- The outer arm of a folding six-rotor aircraft: it joins the fold hinge to the motor pod and carries the wiring inside.
- Datum: the tube's hinge end, x = 0.
- The hinge clamps it in a 40.2 mm bore up to x = 52. Two M3 screws enter from the sides at x = 14.
- The pod clamps a 40 mm diameter from x = 365 to its stop at x = 406. A 4 mm dowel enters from above and one from below at x = 384.
- Three motor leads leave at the top at x = 280, through a grommet for a 14 mm hole.
- An 11 mm loom runs inside.
- Thrust: 137 N upward at x = 450. Motor torque: 5.7 N m about the vertical.
- Outdoors, wet with spray.
- Yearly need: 900.

Thrust bends the tube most at the hinge's mouth: 137 N x 398 mm = 55 N m. A 40 x 1 mm tube has a section modulus of 1,165 mm³, which gives 47 MPa. 6061-T6 yields near 276 MPa, so drawn stock tube will do. It is sawn to 406 mm, drilled in a jig and anodised.

The 3.2 mm screw holes lie at the sides, where vertical bending stresses the wall least. The 14 mm cable hole has to be in the top, but the moment there is only 23 N m. That makes 28 MPa nominal, and roughly three times as much at the hole's edge.

The dowel holes are 4.1 mm, drilled in line through both walls. With the screw holes they set the thrust axis square to the hinge, so one jig drills them all.

CAD program (CadQuery, mm):

```python
"""Arm tube."""

import cadquery as cq

JOINT_R = 402  # hub centre to the hinges' joint faces
ROTOR_R = 870  # half the wheelbase
TUBE_D, TUBE_WALL, TUBE_PIN_HOLE = 40, 1, 3.2
OUTER_L = 70
OUTER_SOCKET = 52
OUTER_SCREW_X = 32
TUBE_START = JOINT_R + OUTER_L - OUTER_SOCKET
GROMMET_X, GROMMET_D = 700, 14
TUBE_STOP = -44
POD_PIN_X = -66
POD_PIN_HOLE = 4.1
TUBE_L = ROTOR_R + TUBE_STOP - TUBE_START


def make_arm_tube():
    tube = cq.Workplane("YZ").circle(TUBE_D / 2).circle(TUBE_D / 2 - TUBE_WALL).extrude(TUBE_L)
    screw_hole = (
        cq.Workplane("XZ")
        .center(JOINT_R + OUTER_SCREW_X - TUBE_START, 0)
        .circle(TUBE_PIN_HOLE / 2)
        .extrude(TUBE_D / 2 + 1, both=True)
    )
    grommet_hole = (
        cq.Workplane("XY")
        .center(GROMMET_X - TUBE_START, 0)
        .circle(GROMMET_D / 2)
        .extrude(TUBE_D)
    )
    pod_pin_hole = (
        cq.Workplane("XY")
        .center(ROTOR_R + POD_PIN_X - TUBE_START, 0)
        .circle(POD_PIN_HOLE / 2)
        .extrude(TUBE_D / 2 + 1, both=True)
    )
    return tube.cut(screw_hole).cut(grommet_hole).cut(pod_pin_hole)


result = make_arm_tube()
```
